- Magnifies a compass dial for an eye held close behind it.
- Object: scales 52 to 57 mm from the lens. Their image should appear roughly 0.3 to 0.5 m away.
- Mount: a 12 mm hole in a plate 1.2 mm thick. The lens is cemented in from the plate's upper face, which is the datum.
- Folded, the plate's underside lies 0.1 mm above the compass's glass, so nothing may protrude there. A thin sighting wire then hangs 2.1 mm above the datum and must not be touched.
- The plate is 28 mm wide at this place.
- Sun, rain, −45 to +70 °C.
- 100,000 a year, at a low price.

An object at 57 mm that should appear at about 0.5 m calls for a focal length of 64 mm; at 52 mm the image is then at 0.3 m. In acrylic, with an index of 1.49, two equal faces of 63 mm radius give it: 63 / (2 × 0.49) = 64 mm.

Acrylic is clear, stands sunlight and moulds to shape in a polished tool, which avoids grinding glass.

A spigot of 11.8 mm centres the lens in the hole. With its bulge it reaches 0.98 mm down, so it stays inside the 1.2 mm plate. Above, a flange 14.4 mm across and 1.1 mm thick gives the cement a seat and takes the gate outside the optical face. The upper bulge brings the height to 1.4 mm, 0.7 mm short of the wire.

CAD program (CadQuery, mm):

```python
"""Lens."""

import cadquery as cq

FIT = 0.1
LENS_D = 12
LENS_FLANGE = 14.4
LENS_T = 1.1
LENS_SPIGOT, LENS_CURVE = 0.7, 63  # biconvex, focal length 64

r = LENS_D / 2 - FIT
sag = LENS_CURVE - (LENS_CURVE**2 - r**2) ** 0.5
mid_sag = LENS_CURVE - (LENS_CURVE**2 - (r / 2) ** 2) ** 0.5  # drop from the crown at r / 2

lens = (
    cq.Workplane("XZ")
    .moveTo(0, -LENS_SPIGOT - sag)
    .threePointArc((r / 2, -LENS_SPIGOT - sag + mid_sag), (r, -LENS_SPIGOT))
    .lineTo(r, 0)
    .lineTo(LENS_FLANGE / 2, 0)
    .lineTo(LENS_FLANGE / 2, LENS_T)
    .lineTo(r, LENS_T)
    .threePointArc((r / 2, LENS_T + sag - mid_sag), (0, LENS_T + sag))
    .close()
    .revolve(360, (0, 0, 0), (0, 1, 0))
)

result = lens
```
